Four steering wires and a camera lead come up a thin tube and part ways at its top. Your guide keeps them from rubbing on each other and leads the wires toward their drums.

Datum: the tube's axis, z = 0 at the shoulder in the carriage that the guide lies against. The tube is 8 mm outside and 7 mm inside. It ends at z = -2 and has a notch there, 2 mm wide and 2 mm deep, toward +x. The carriage's bore is 8.1 mm, with a flat 3.35 mm from the axis toward -y. Tube and carriage must be clocked to each other.

The lead is 2 mm across and goes straight up. The wires are bare steel rope, 0.36 mm, and pull with up to 51 N. Their drums are centred at x = ±6.5, z = 13, with one groove at y = -1.5 and one at y = 2.7 on each. The wires lie 2.75 mm from a drum's centre. The one at y = -1.5 meets the drum's outer side; the one at y = 2.7 comes across from the other half of the tube and meets its inner side. The wires leave up to 29 degrees off the axis. 20,000 a year.

Steel rope slides here under load, so I choose acetal, moulded with pins for all five holes.

The lead gets a 2.3 mm hole in the centre. Round it lie four holes of 0.6 mm for the wires. They are not evenly spaced: each is placed for its own drum groove, and the two wires that cross above the guide start at different y, so they pass without touching.

A sharp edge would wear a wire that turns by 29 degrees. Each hole therefore opens upward in a trumpet of 4 mm radius that turns by 32 degrees, so every wire leaves it before its rim. The pins of both mould halves meet where the trumpets begin.

A collar 7.9 mm across and 2 mm thick is shut in between the tube's end and the carriage's shoulder, so the guide needs no fastening of its own. Below it, a 6.9 mm spigot centres it in the tube. A flat on the collar fits the carriage's flat and a key fills the tube's notch, so the guide clocks one to the other.

The part in FreeCAD (millimetres):

```python
"""Wire guide. Lies shut in between the tube's upper end and the carriage, keyed to both. It keeps the wires and the camera lead apart."""

import math
import FreeCAD as App
import Part
from FreeCAD import Vector

BOND = 0.1  # collar and spigot are this much smaller than the tube's outside and inside diameters
GUIDE_HOLES, GUIDE_FLAT, GUIDE_T, GUIDE_L = [(-1.75, -1.75), (1.75, 1.75), (-0.6, 2.6), (1.75, -1.75)], 3.3, 2, 4.5
TRUMPET_R, TRUMPET_TURN = 4, 32  # the wires leave the guide over this curve
TUBE_D, TUBE_WALL = 8, 0.5
KEY_W = 2
KEY_L = 2
LUMEN_D = 2.3


def turned(profile):
    """Revolves the outline (radius, height) about the z axis."""
    points = [Vector(r, 0, h) for r, h in profile]
    outline = Part.makePolygon(points + points[:1])
    return Part.Face(outline).revolve(Vector(0, 0, 0), Vector(0, 0, 1), 360)


def bore(d, mouth, floor, lead_in=0.3):
    """A hole of diameter d at its floor, with a chamfered mouth."""
    r, step = d / 2, math.copysign(lead_in, floor - mouth)
    return turned([(0, mouth), (r + lead_in, mouth), (r, mouth + step), (r, floor), (0, floor)])


def tube_key(z, way, play=0):
    """Fills the notch in the tube's end that lies at z; the notch runs that way along the axis."""
    half = (KEY_W - play) / 2
    shoulder = z + way * (KEY_L - KEY_W / 2)
    tip = z + way * (KEY_L - play / 2)
    sides = Part.makePolygon([Vector(0, half, shoulder), Vector(0, half, z), Vector(0, -half, z), Vector(0, -half, shoulder)])
    end = Part.Arc(Vector(0, -half, shoulder), Vector(0, 0, tip), Vector(0, half, shoulder)).toShape()
    key = Part.Face(Part.Wire(sides.Edges + [end])).extrude(Vector(TUBE_D, 0, 0))
    inner, outer = TUBE_D / 2 - TUBE_WALL - 0.2, TUBE_D / 2 - play
    return key.common(turned([(inner, z - KEY_L), (outer, z - KEY_L), (outer, z + KEY_L), (inner, z + KEY_L)]))


TRUMPET_L = TRUMPET_R * math.sin(math.radians(TRUMPET_TURN))

r, collar, hole = (TUBE_D - 2 * TUBE_WALL - BOND) / 2, (TUBE_D - BOND) / 2, 0.3


def flare_point(turn):
    a = math.radians(turn)
    return Vector(hole + TRUMPET_R * (1 - math.cos(a)), 0, TRUMPET_R * math.sin(a) - TRUMPET_L)


start, middle, end = flare_point(0), flare_point(TRUMPET_TURN / 2), flare_point(TRUMPET_TURN)
flare = Part.Arc(start, middle, end).toShape()
sides = Part.makePolygon([
    end,
    Vector(0, 0, 0),
    Vector(0, 0, -GUIDE_L),
    Vector(hole + 0.1, 0, -GUIDE_L),
    Vector(hole, 0, 0.3 - GUIDE_L),
    start,
])
trumpet = Part.Face(Part.Wire([flare] + sides.Edges)).revolve(Vector(0, 0, 0), Vector(0, 0, 1), 360)

guide = turned([(0, 0), (collar - 0.2, 0), (collar, -0.2), (collar, -GUIDE_T), (r, -GUIDE_T), (r, 0.2 - GUIDE_L), (r - 0.2, -GUIDE_L), (0, -GUIDE_L)])
guide = guide.cut(Part.makeBox(2 * collar, TUBE_D - GUIDE_FLAT, GUIDE_T, Vector(-collar, -TUBE_D, -GUIDE_T)))
guide = guide.fuse(tube_key(-GUIDE_T, -1, 0.06)).removeSplitter()
guide = guide.cut(bore(LUMEN_D, -GUIDE_L, 0, lead_in=0.3))
for x, y in GUIDE_HOLES:
    guide = guide.cut(trumpet.translated(Vector(x, y, 0)))

result = guide
Part.show(result)
```
